- One of two upright rods on which the sprung wheel carrier of a 70 kg indoor robot slides. It also ties two plates together.
- Below: chassis plate, 4.76 mm thick, with a reamed 9 mm hole. Above: deck, 4.76 mm thick, with a 5.5 mm hole. Their facing surfaces stand 139 mm apart.
- The rods of a pair stand 100 mm apart; the chassis plate must set that pitch.
- The carrier's two bronze bushes have a 12.78 mm bore. Their centres lie 22.8 and 67.2 mm above the chassis plate, and travel 10.25 mm down and 7.5 mm up.
- A rubber ring with a 12.3 mm bore has to grip the rod's foot.
- Load: a tipping moment of up to 8.4 N·m from the bushes.
- Dusty floor air, no regular greasing.
- 1,200 a year.

Bronze bushes in dust want a hard, smooth partner, so I start from ground, hardened shaft steel of 12.7 mm. That leaves 0.08 mm of play in the bushes and stretches the rubber ring by 0.4 mm. The ground surface stays as bought, and only the ends are turned.

The body is 139 mm long, so its lower shoulder and its upper end face set the plates' distance. At the lower end a spigot of 8.97 mm, 4 mm long, enters the reamed hole and fixes the pitch. It is shorter than the plate is thick, so a screw with a washer pulls the shoulder down and not the spigot's end. The upper end is plain, because the deck's hole only has to pass a screw. Both ends are tapped M5, 14 mm deep.

The 8.4 N·m couple bends the rod with less than 5 N·m between its ends: about 25 MPa at 12.7 mm. The bushes set the diameter, not strength.

The model, in FreeCAD:

```python
"""Guide rod. Its spigot stands in a reamed hole of the chassis plate, which sets the pitch of a pair."""

import FreeCAD as App
import Part
from FreeCAD import Vector

LEAD_IN = 0.5
PITCH = {3: 0.5, 4: 0.7, 5: 0.8, 6: 1, 8: 1.25, 10: 1.5}
STANDOFF_H = 139
END_THREAD = 14  # depth of the M5 in both ends
ROD_D = 12.7
ROD_SPIGOT_D, ROD_SPIGOT_L = 9, 4


def holes(d, depth, places):
    """Round holes that go in from the places."""
    return [Part.makeCylinder(d / 2, depth, at, -out) for at, out in places]


def blind_threads(d, depth, places):
    """Tapped holes with their core holes three pitches deeper."""
    return holes(d, depth, places) + holes(d - PITCH[d], depth + 3 * PITCH[d], places)


def turned(outside):
    """What lies between an (r, z) line and the z axis, revolved about z."""
    line = [(0, outside[0][1])] + outside + [(0, outside[-1][1])]
    points = [Vector(r, 0, z) for r, z in line]
    section = Part.Face(Part.makePolygon(points + points[:1]))
    return section.revolve(Vector(0, 0, 0), Vector(0, 0, 1), 360)


spigot_r = (ROD_SPIGOT_D - 0.03) / 2
rod_r = ROD_D / 2
ROD_OUTSIDE = [
    (spigot_r - LEAD_IN, -ROD_SPIGOT_L),
    (spigot_r, -ROD_SPIGOT_L + LEAD_IN),
    (spigot_r, 0),
    (rod_r - LEAD_IN, 0),
    (rod_r, LEAD_IN),
    (rod_r, STANDOFF_H - LEAD_IN),
    (rod_r - LEAD_IN, STANDOFF_H),
]

ends = [
    (Vector(0, 0, STANDOFF_H), Vector(0, 0, 1)),
    (Vector(0, 0, -ROD_SPIGOT_L), Vector(0, 0, -1)),
]

bar = turned(ROD_OUTSIDE)
for hole in blind_threads(5, END_THREAD, ends):
    bar = bar.cut(hole)

result = bar
Part.show(result)
```
